A four-pole 63 A, 415 V switch block needs a rear housing that sits on an IEC 60715 rail 35 mm wide, or on a plate with M6 screws 67 mm above and below the rail's middle; 40,000 are needed a year. Measured from that middle and the mounting face, it carries four rotors at 26 mm pitch on 5 mm pivots 7 to 10 mm forward, eight contacts with rear faces 23 mm forward and M2.5 screws 31 mm out, and eight clamp cages, 17.5 x 12 mm, centred 40.5 mm out, which pass on 5 N m. Arc gas must leave outward behind the cages, a cover closes the front at 33 mm, neighbouring modules join on both sides at 104 mm pitch, and the housing also holds arc chutes 22.5 to 26.3 mm out, a 22 mm wide shroud over each terminal and two sliding rail latches, 10 mm wide.

Four poles have to be kept apart, their contacts held in line, and 5 N m taken at every terminal. One moulding in PA6-GF30 V0 does all three: it is stiff, insulating and flame-retardant.

The partitions are 2.2 mm thick at the foot and, with 0.5° draft, 1.7 mm at the front. They run out to 47 mm, so they also part the cages. Guides at each cage's corners take the torque, about 5,000 / 12 = 420 N a corner. Contacts lie on seats 23 mm forward, with 3.5 mm bores for threaded inserts. Openings about 8 mm wide in the chamber walls let the gas out.

The rail recess is 35.3 mm wide and 4 mm deep. Each 2.5 mm thick fixing lug has a 6.2 mm slot between two ribs. The shroud catches and latch lips are undercuts, so windows through the floor let the mould's two halves reach them, and no slide is needed.

The model, in CadQuery:

```python
"""Pole base."""

import cadquery as cq

PITCH = 26
BLOCK_W = 4 * PITCH
POLES = [(k - 1.5) * PITCH for k in range(4)]
NOSE_Y = 22.7  # half the height, at its root and before draft, of the switch's 45 mm nose (DIN 43880), which other parts form; here it only places the sunk panels
RAIL_Y, RAIL_Z = 17.65, 4  # recess for the IEC 60715 hat rail 35 x 7.5
WALL = 2
THIN = 1.5
DRAFT = 0.5
GAP = 0.1
CORNER_R = 1
FLOOR_Z = RAIL_Z + WALL
BOSS_D = 6.4
PILOT_D = 2.4
PILOT_L = 8.5
CORE_D = 3.2
LUG_Y, LUG_TIP, LUG_ROOT, LUG_CROWN, LUG_SLOT, LUG_RIB = 67, 71.5, 15, 11, 6.2, 8  # slots for M6, between two ribs
DOVETAIL_Z, DOVETAIL_NECK, DOVETAIL_TIP, DOVETAIL_DEEP, DOVETAIL_PAD = 19, 7, 8.4, 2, 10.3
BASE_Z = 33
CHAMBER_Y, PARTITION_T, END_WALL, PARTITION_Y, RIB_T, PANEL_DEEP = 26.4, 2.2, 1.8, 47, 1.6, 0.7
FLOOR_Y = 52
APRON_Y = 63.5
APRON_T = 2.5
GUSSET_X, LATCH_GUSSET_X, GUSSET_Y, GUSSET_TOE = 10, 8.5, (48.2, 57.5), 5  # from a pole's middle, and from a latch's; the flat that carries a shroud
DECK_SCREWS = [(x + side * 1.3, side * 20) for side in (1, -1) for x in (-PITCH, PITCH)]
TRAY_SCREWS = [(-PITCH, 0), (PITCH, 0)]
SHROUD_X = 11
SHROUD_Z = 11
HOOK_Y = (37.2, 42)
HOOK_Z = 6.5
HOOK_BARB = 0.45
HOOK_WINDOW_X = 8.7
CAGE_Z = 10
CAGE_GUIDE_X, CAGE_POST_Y, CAGE_STOP_X, CAGE_STOP_Y = (9, 12.5), 44.3, 6.5, (46.7, 48.9)  # the base holds the cage at its four corners
BLADE_X = (4, 10.6)
BLADE_Z = 23
COLLAR_Y = 34.2
CONTACT_SCREW = (7.5, 31)
INSERT_D = 3.5
INSERT_FLOOR = 16.5
SEAT_X, SEAT_Y, SEAT_WELL, INSERT_BLOCK_X, INSERT_CORE = 6, 20, (7.4, 10.8, 21.3, 26.3), 4.3, (5.5, 11, 28.6, 32.6)  # under a fixed contact
JOURNAL_PLAY = 0.25
PIVOT_D = 5
BEARING_Z = 9
HOLDER_X = (-7.7, 3.2)
HOLDER_Y = 22.5
HOLDER_STOP_Y = 21.1
VENT_X = (-6, 1.5)
LATCH_W = 10
LATCH_KEEL_X = 3.7
LATCH_PIN_Y = 47
LATCH_PIN_Z = 0.3
LATCH_PIN_D = 4
LATCH_PIN_L = 8
LIP_Y = {1: (29, 55), -1: (21.7, 55)}
LIP_L = 4.2
LIP_Z = 1.4
DETENT_POST_Y = (60.4, 61.4)


def rect(x0, x1, y0, y1):
    return cq.Workplane().center((x0 + x1) / 2, (y0 + y1) / 2).rect(abs(x1 - x0), abs(y1 - y0))


def rounded_rect(x0, x1, y0, y1, r):
    sketch = cq.Sketch().push([((x0 + x1) / 2, (y0 + y1) / 2)]).rect(x1 - x0, y1 - y0).reset().vertices().fillet(r)
    return cq.Workplane().placeSketch(sketch)


def discs(d, *places):
    return cq.Workplane().pushPoints(places).circle(d / 2)


def outline(*corners, plane="XY"):
    return cq.Workplane(plane).polyline(corners).close()


def prism(profile, start, end):
    """Straight extrusion between two heights."""
    return profile.extrude(end - start).translate((0, 0, start))


def tapered(profile, root, tip):
    """Drafted extrusion: the profile's size at its root, narrower toward its tip."""
    body = profile.extrude(abs(tip - root), taper=DRAFT)
    if tip < root:
        body = body.mirror("XY")
    return body.translate((0, 0, root))


def at(part, xs):
    """Copies of a part along x."""
    shape = part.val()
    return cq.Workplane().pushPoints([(x, 0) for x in xs]).eachpoint(lambda loc: shape.moved(loc))


def both_ends(part):
    """A part and its copy, half a turn round the middle of the base."""
    return part.rotate((0, 0, 0), (0, 0, 1), 180).add(part)


def terminals(part):
    """Copies of a part at both ends of every pole."""
    return both_ends(at(part, POLES))


def dovetail(x, play=0.0):
    """The tongue that stands out from the face at x, or with play its groove."""
    neck, tip, deep = DOVETAIL_NECK + play, DOVETAIL_TIP + 2 * play, DOVETAIL_DEEP + play
    return outline((x - 1, -neck), (x + 0.3, -neck), (x + deep, -tip), (x + deep, tip), (x + 0.3, neck), (x - 1, neck))


def lip_window(side):
    return rect(PITCH + side * LATCH_KEEL_X, PITCH + side * (LATCH_W / 2 + 0.3), LIP_Y[side][0] - GAP, LIP_Y[side][0] + LIP_L + GAP)


def cage_post():
    """Round an outer corner of the cage: it takes the screw's torque and the cable's pull."""
    (near, far), (stop, back) = CAGE_GUIDE_X, CAGE_STOP_Y
    return outline((near, CAGE_POST_Y), (far, CAGE_POST_Y), (far, PARTITION_Y), (SHROUD_X, PARTITION_Y),
                   (SHROUD_X, back), (CAGE_STOP_X, back), (CAGE_STOP_X, stop), (near, stop))


def gusset(end):
    """Carries a shroud, and slopes down to the edge of the apron or the tip of the lug."""
    slope = outline((end, GUSSET_TOE), (end, SHROUD_Z), (GUSSET_Y[1], SHROUD_Z), plane="YZ").extrude(RIB_T, both=True)
    return tapered(rect(-RIB_T / 2, RIB_T / 2, GUSSET_Y[0], end), APRON_T, SHROUD_Z - GAP).cut(slope)


half, side, rib, groove = BLOCK_W / 2 - GAP, PARTITION_T / 2, RIB_T / 2, LATCH_W / 2 + 2 * GAP
screws, pin_top = DECK_SCREWS + TRAY_SCREWS, LATCH_PIN_Z + LATCH_PIN_L
beside_poles = [x + s * GUSSET_X for x in POLES for s in (1, -1)]
gussets = [x for x in beside_poles if abs(x - PITCH) > groove and abs(x) > LUG_RIB] + [PITCH - LATCH_GUSSET_X, PITCH + LATCH_GUSSET_X]
through_wall = CHAMBER_Y - 1, CHAMBER_Y + PARTITION_T + 1

base = (
    prism(rect(-half, half, -FLOOR_Y, FLOOR_Y), RAIL_Z, FLOOR_Z)
    .union(at(tapered(rect(-side, side, -PARTITION_Y, PARTITION_Y), FLOOR_Z, BASE_Z), (-PITCH, 0, PITCH)))
    .union(both_ends(tapered(rect(half - END_WALL, half, -PARTITION_Y, PARTITION_Y), FLOOR_Z, BASE_Z)))
    .union(both_ends(tapered(rect(1 - half, half - 1, CHAMBER_Y, CHAMBER_Y + PARTITION_T), FLOOR_Z, BASE_Z)))
)

# Foot beside the rail, apron and fixing lug
base = (
    base.union(both_ends(tapered(rect(-half, half, RAIL_Y, FLOOR_Y), RAIL_Z, 0)))
    .union(both_ends(prism(rect(WALL - half, half - WALL, FLOOR_Y - 1, FLOOR_Y), 0, RAIL_Z)))
)
for x0, x1 in ((WALL - half, PITCH - groove - WALL), (PITCH + groove + WALL, half - WALL)):
    base = base.cut(both_ends(tapered(rounded_rect(x0, x1, RAIL_Y + WALL, FLOOR_Y - WALL, CORNER_R), 0, RAIL_Z)))
edge = [(half - WALL, FLOOR_Y - 1), (half - WALL, APRON_Y), (LUG_ROOT, APRON_Y), (LUG_CROWN, LUG_TIP)]
apron = outline(*edge, *[(-x, y) for x, y in edge[::-1]])
fillet_strip = outline((FLOOR_Y, APRON_T), (FLOOR_Y + 0.5, APRON_T), (FLOOR_Y, FLOOR_Z), plane="YZ")
lug_slot = (
    cq.Workplane()
    .moveTo(LUG_SLOT / 2, LUG_TIP + LUG_SLOT)
    .lineTo(-LUG_SLOT / 2, LUG_TIP + LUG_SLOT)
    .lineTo(-LUG_SLOT / 2, LUG_Y)
    .threePointArc((0, LUG_Y - LUG_SLOT / 2), (LUG_SLOT / 2, LUG_Y))
    .close()
)
base = (
    base.union(both_ends(prism(apron, 0, APRON_T)))
    .union(both_ends(fillet_strip.extrude(half - WALL, both=True)))
    .union(both_ends(at(gusset(APRON_Y), gussets)))
    .union(both_ends(at(gusset(LUG_TIP), (-LUG_RIB, LUG_RIB))))
    .cut(both_ends(tapered(lug_slot, APRON_T, -1)))
)

# Latch groove with its lips, and the post on which the latch parks
base = (
    base.cut(both_ends(tapered(rect(PITCH - groove, PITCH + groove, RAIL_Y - 1, FLOOR_Y + 2), 0, RAIL_Z)))
    .cut(both_ends(prism(rect(PITCH - groove, PITCH + groove, FLOOR_Y + 1, APRON_Y), 0, APRON_T)))
)
for s in (1, -1):
    for y in LIP_Y[s]:
        lip = rect(PITCH + s * (LATCH_KEEL_X + 2 * GAP), PITCH + s * (groove + 0.5), y, y + LIP_L)
        base = base.union(both_ends(prism(lip, 0, LIP_Z)))
    base = base.cut(both_ends(tapered(lip_window(s), FLOOR_Z, LIP_Z)))
base = base.union(both_ends(prism(rect(PITCH + groove, PITCH + LATCH_GUSSET_X, *DETENT_POST_Y), APRON_T, RAIL_Z)))

# Contact seat, arc vent, cage guides and shroud catches of each terminal
near, far = CAGE_GUIDE_X
insert_block = outline(
    (INSERT_BLOCK_X, CHAMBER_Y + 1), (far, CHAMBER_Y + 1), (far, COLLAR_Y + 1),
    (near, COLLAR_Y + 1), (near, COLLAR_Y + GAP), (INSERT_BLOCK_X, COLLAR_Y + GAP),
)
cage_guide = tapered(rect(near, far, COLLAR_Y + GAP, COLLAR_Y + PARTITION_T), FLOOR_Z, BASE_Z)
hook_block = prism(rect(SHROUD_X + GAP / 2, far, COLLAR_Y + 1, HOOK_Y[1] + WALL), FLOOR_Z, HOOK_Z + WALL)
hook_window = tapered(rect(HOOK_WINDOW_X, SHROUD_X + HOOK_BARB + GAP, HOOK_Y[0] - 0.2, HOOK_Y[1] + 0.2), 0, HOOK_Z)
base = (
    base.cut(terminals(tapered(rect(0, BLADE_X[1] + 2 * GAP, *through_wall), BASE_Z, BLADE_Z)))
    .cut(terminals(tapered(rect(VENT_X[0] - 3 * GAP, VENT_X[1] + 3 * GAP, *through_wall), BASE_Z, FLOOR_Z)))
    .union(terminals(tapered(rect(SEAT_X, far, SEAT_Y, CHAMBER_Y + 1), FLOOR_Z, BLADE_Z)))
    .cut(terminals(tapered(rect(*SEAT_WELL), BLADE_Z, FLOOR_Z)))
    .union(terminals(tapered(insert_block, FLOOR_Z, BLADE_Z)))
    .cut(terminals(prism(discs(INSERT_D, CONTACT_SCREW), INSERT_FLOOR, BLADE_Z)))
    .cut(terminals(tapered(rect(*INSERT_CORE), 0, INSERT_FLOOR - THIN)))
    .union(terminals(prism(rect(*HOLDER_X, HOLDER_STOP_Y, HOLDER_Y - GAP), FLOOR_Z, FLOOR_Z + WALL)))
    .union(terminals(tapered(rect(-rib, rib, COLLAR_Y, FLOOR_Y), FLOOR_Z, CAGE_Z)))
)
for part in (cage_guide, tapered(cage_post(), FLOOR_Z, BASE_Z), hook_block):
    base = base.union(terminals(part)).union(terminals(part.mirror("YZ")))
base = base.cut(terminals(hook_window)).cut(terminals(hook_window.mirror("YZ")))

# Latch pins
base = (
    base.union(both_ends(tapered(discs(LATCH_PIN_D + 2 * THIN, (PITCH, LATCH_PIN_Y)), FLOOR_Z, pin_top + END_WALL)))
    .cut(both_ends(prism(discs(LATCH_PIN_D, (PITCH, LATCH_PIN_Y)), RAIL_Z, pin_top)))
)

# rotor bearings
base = (
    base.union(at(prism(discs(PIVOT_D + 2 * THIN, (0, 0)), FLOOR_Z, BEARING_Z), POLES))
    .cut(at(prism(discs(PIVOT_D + JOURNAL_PLAY, (0, 0)), FLOOR_Z, BEARING_Z), POLES))
)

# Screw bosses
base = (
    base.union(tapered(discs(BOSS_D, *screws), FLOOR_Z, BASE_Z))
    .cut(tapered(discs(PILOT_D, *screws), BASE_Z, BASE_Z - PILOT_L))
    .cut(tapered(discs(CORE_D, *screws), 0, BASE_Z - PILOT_L - WALL))
)

# Dovetails, and the sunk panels in the left wall
sunk_panel = tapered(rect(-BLOCK_W, PANEL_DEEP - BLOCK_W / 2, NOSE_Y + WALL, PARTITION_Y - WALL), 0, BASE_Z - WALL)
base = (
    base.union(tapered(rect(-half, DOVETAIL_DEEP + RIB_T - half, -DOVETAIL_PAD, DOVETAIL_PAD), FLOOR_Z, DOVETAIL_Z + THIN))
    .cut(tapered(dovetail(-half - 2 * GAP, GAP), RAIL_Z, DOVETAIL_Z))
    .union(tapered(dovetail(half), FLOOR_Z, DOVETAIL_Z))
    .cut(sunk_panel)
    .cut(sunk_panel.mirror("XZ"))
)

result = base
```
